Design the side wall of a small underwater vehicle: two a vehicle, 120 a year, the same part left and right. Everything between the walls hangs on them.

Datum: x forward from the stern, z up from the frame's lower edge, in mm. Screws of 4.2 mm come through at:
- saddle (23, 249), (27.5, 198); shelf (20, 177), (39, 177)
- foot, z 13: x 52, 74.5, 97, 119.5
- middle bulkhead x 167: z 165, 267
- bow bulkhead x 359.5: z 134, 190, 267
- bow shoulder (476.4, 170.5), (451.5, 219.4), (407.6, 252.5)
- gripper, on either side: (209.5, 66), (344.5, 13), (367, 13), (439, 56)

The shoulder is a quarter round of 134 mm radius about (358, 141); the frame's top is at 275. Test plugs at (315, 70) and (412, 188) must be reachable. The lateral thruster, 78 mm across, drives water through both walls at (288, 152). A snag puts 500 N into the wall at the middle bulkhead. Crews carry the vehicle by hand and screw on accessories. Fresh and salt water.

The wall has to join twenty screw points, let hands and water through, and not drag the vehicle down. I rout it from 12 mm PP sheet, which is slightly lighter than water and can't corrode. If one screw takes the whole 500 N, it bears on the plate with 500/(4.2 × 12) = 10 MPa.

The outline is 498 x 282 mm. Its bow is a 141 mm radius about the shoulder's own centre, so the plate stands 7 mm proud and takes the knocks. Four windows leave a rim and bars along the lines of screws. The middle one opens on the lateral thruster and on the test plug at (315, 70), the upper bow one on the plug at (412, 188).

All outer and window edges are rounded to 3 mm, for hands and the tether. Screw holes are 4.5 mm. Rows of 2.5 mm pilot holes at 22.5 mm pitch, along top and bottom, take accessories. Nothing is countersunk, so one part serves both sides.

The part in CadQuery (millimetres):

```python
"""Side plate. x runs forward from the stern, y up (the brief's z) and z through the sheet."""

import math
import cadquery as cq

SHEET, BOARD, SLAB = 12, 15, 25  # polypropylene sheets
EDGE = 3
CLEAR = 4.5
LENGTH = 500
HEIGHT = 282
BOW_R = HEIGHT / 2
BOW = (LENGTH - BOW_R - 1, BOW_R)
RAKE = 26  # the stern edge's foot stands this far forward
STERN_WINDOW = [(43, 249, 10), (64.5, 36.5, 10), (154, 57, 10), (149.5, 105.5, 7), (90, 114.5, 8), (85, 170, 6), (142, 173, 7), (135, 249, 10)]
MID_WINDOW = [(203.5, 249, 12), (222.5, 56, 10), (343, 39, 12), (342, 249, 10)]
BOW_WINDOW_R, BOW_WINDOW_X, BOW_BAR, BOW_WINDOW_CORNER = 103, 378.5, 45, 10
ROW_PITCH, ROW_COUNT, ROW_HOLE = 22.5, 15, 2.5  # pilot holes for accessories
TOP_ROW = [(20 + k * ROW_PITCH, 267) for k in range(ROW_COUNT)]
LOW_ROW = [(52 + k * ROW_PITCH, 13) for k in range(ROW_COUNT)]
SADDLE_X = 15
SADDLE_SCREWS = [(23, 249), (SADDLE_X + SLAB / 2, 198)]
SHELF_Z = 171
SHELF_SCREWS = [(20, SHELF_Z + SHEET / 2), (39, SHELF_Z + SHEET / 2)]
MID_X = 159.5
MID_SCREWS = (165,)
BULKHEAD_X = 352
BULKHEAD_SCREWS = (134, 190)
CAP_SCREW_Z = TOP_ROW[0][1]
SHOULDER_SCREWS = [(BOW[0] + 122 * math.cos(math.radians(a)), BOW[1] + 122 * math.sin(math.radians(a))) for a in (14, 40, 66)]
GRIPPER_SCREWS = [(209.5, 66), *LOW_ROW[-2:], (439, 56)]


def round_off(body, *corners):
    """Round the upright edges at (x, y, radius) corners."""
    for x, y, r in corners:
        body = body.edges(cq.selectors.NearestToPointSelector((x, y, SHEET / 2))).fillet(r)
    return body


def window(*corners):
    """A sheet-thick block through (x, y, radius) corners."""
    body = cq.Workplane("XY").polyline([c[:2] for c in corners]).close().extrude(SHEET)
    return round_off(body, *corners)


def through(d, points):
    return cq.Workplane("XY").pushPoints(points).circle(d / 2).extrude(SHEET)


PLATE_SCREWS = [*SADDLE_SCREWS, *SHELF_SCREWS, *LOW_ROW[:4], *[(MID_X + BOARD / 2, z) for z in (*MID_SCREWS, CAP_SCREW_Z)],
                *[(BULKHEAD_X + BOARD / 2, z) for z in (*BULKHEAD_SCREWS, CAP_SCREW_Z)], *SHOULDER_SCREWS]

side = (
    cq.Workplane("XY")
    .moveTo(0, HEIGHT)
    .lineTo(RAKE, 0)
    .lineTo(BOW[0], 0)
    .threePointArc((BOW[0] + BOW_R, BOW[1]), (BOW[0], HEIGHT))
    .close()
    .extrude(SHEET)
)
side = round_off(side, (0, HEIGHT, 13), (RAKE, 0, 21))

bow_windows = (
    cq.Workplane("XY")
    .moveTo(*BOW)
    .circle(BOW_WINDOW_R)
    .extrude(SHEET)
    .cut(cq.Workplane("XY").moveTo(*BOW).rect(HEIGHT, BOW_BAR).extrude(SHEET))
    .cut(cq.Workplane("XY").rect(2 * BOW_WINDOW_X, 2 * HEIGHT).extrude(SHEET))
    .edges("|Z")
    .fillet(BOW_WINDOW_CORNER)
)

plate = (
    side.cut(window(*STERN_WINDOW))
    .cut(window(*MID_WINDOW))
    .cut(bow_windows)
    .faces("|Z")
    .edges()
    .fillet(EDGE)
    .cut(through(CLEAR, PLATE_SCREWS + GRIPPER_SCREWS))  # the gripper goes on either plate
    .cut(through(ROW_HOLE, TOP_ROW + LOW_ROW[4:-2]))
)

result = plate
```
